A 630 VA control transformer has its coil wound apart from the core. This part carries the flux up through the coil and back down both sides. A laminated bar then closes its open end.

- Winding: 600 turns at 420 V, 50 Hz. Flux density at most 1.4 T.
- The coil's bobbin has a bore of 50.5 x 48 mm. Within the core's depth it is 74.5 mm high and reaches 49.5 mm to each side of the middle.
- The closing bar is 150 mm long, 25 mm high, 47.5 mm deep and weighs 1.3 kg. It is welded on without filler, at its two ends only.
- The bar's sheets should come out of this part's offcuts.
- A flat-topped steel foot, 150 mm wide, is welded underneath.
- The closed core may lose 23 W.
- Room: 115 mm high, 60 mm deep.
- 20,000 a year, from the maker's own press shop.

The coil has to slide on from above, so the core is an open E with three legs ending in one plane. It is stamped from 0.5 mm electrical steel M400-50A, 91 sheets interlocked in the die.

The centre leg is 50 mm wide in a 47.5 mm stack. Net iron is 50 x 47.5 x 0.96 = 2,280 mm², so (420 / 600) / (4.44 x 50 x 0.00228) = 1.38 T. Half the flux returns on each side, so the outer legs and yoke are 25 mm wide.

Each window is 25 x 75 mm, which leaves the bobbin 0.5 mm at the side and 0.5 mm in height. Two Es stamped tip to tip free two pieces of 150 x 25 mm, the size of the bar's sheets.

The E weighs 3.9 kg. With the bar, 5.2 kg x 3.4 W/kg = 18 W.

At each outer joint a nib stands in a 0.4 mm recess, flush with the side, and gives the weld its metal. Two 8 mm holes sit in the lower corners.

The model, in build123d:

```python
"""E stack."""

from build123d import *

CORE_W, STACK, CORE_HOLE = 150, 47.5, 8
LEG, TONGUE, WINDOW_H = CORE_W / 6, CORE_W / 3, CORE_W / 2
FACE = STACK / 2
BEAD_R, BEAD_W, BEAD_H = 1.2, 2, 0.4


def span(u0, u1, v0, v1, mode=Mode.ADD):
    """A rectangle of the open sketch, by its sides."""
    Polygon((u0, v0), (u1, v0), (u1, v1), (u0, v1), align=None, mode=mode)


def core_section():
    """The closed core, with a weld nib sunk flush at each outer joint; the origin is on the joint."""
    with BuildSketch(mode=Mode.PRIVATE) as section:
        span(-CORE_W / 2, CORE_W / 2, -WINDOW_H - LEG, LEG)
        with GridLocations(CORE_W, 0, 2, 1):
            Rectangle(2 * BEAD_H, BEAD_W, mode=Mode.SUBTRACT)
        with GridLocations(CORE_W - 2 * BEAD_R, 0, 2, 1):
            Circle(BEAD_R)
        with Locations((0, -WINDOW_H / 2)):
            with GridLocations(TONGUE + LEG, 0, 2, 1):
                Rectangle(LEG, WINDOW_H, mode=Mode.SUBTRACT)
            with GridLocations(CORE_W - LEG, WINDOW_H + LEG, 2, 2):
                Circle(CORE_HOLE / 2, mode=Mode.SUBTRACT)
    return section.sketch


with BuildPart() as stack:
    with BuildSketch(Plane.XZ):
        add(core_section())
    extrude(amount=FACE, both=True)
    split(bisect_by=Plane.XY, keep=Keep.BOTTOM)

result = stack.part
```
